- Two separate shin pads on a massage chair are hinged at their ankle ends. This part links their knee ends, so that one hand lifts both.
- Datum: midway between the pads. Each pad's board has an M6 nut facing down at 135 mm from it.
- A steel hook, 30 mm wide and 3 mm thick, is already held at each of those nuts. The part lies flat against the undersides of both.
- Lifting one pad hangs about 10 N of the other on the part. The pads should stay level within 3 mm.
- Hands reach under here: no sharp corners.
- Needed: 2,000 a year.

With so little load, stiffness decides. I take a flat bar, 20 x 3 mm in S235, clamped under both hooks.

Between the hooks 240 mm is free. With 10 N at one end and both ends held flat, the bending moment is 10 × 120 = 1.2 N m, or 40 MPa on a section modulus of 30 mm³. The pads differ by about 1.2 mm.

The bar is 300 mm long, so its ends finish level with the hooks' outer edges. Two 6.5 mm holes at 270 mm centres take the M6 screws. The corners are rounded to 5 mm. It is laser cut, tumbled to take off the burr, and powder coated, with no bends and no welding.

The part in FreeCAD (millimetres):

```python
"""Shin bar."""

import FreeCAD as App
import Part
from FreeCAD import Vector

PLATE = 3
HOLE_M6 = 6.5
STRAP_WIDE = 20
STRAP_ROUND = 5
HOOK_Y = 135
HOOK_WIDE = 30

end = HOOK_Y + HOOK_WIDE / 2

bar = Part.makeBox(STRAP_WIDE, 2 * end, PLATE, Vector(-STRAP_WIDE / 2, -end, 0))
corners = [
    e for e in bar.Edges
    if abs(e.Vertexes[0].Z - e.Vertexes[1].Z) > PLATE / 2
]
bar = bar.makeFillet(STRAP_ROUND, corners)

holes = [
    Part.makeCylinder(HOLE_M6 / 2, PLATE + 2, Vector(0, y * HOOK_Y, -1))
    for y in (-1, 1)
]

result = bar.cut(holes)
Part.show(result)
```
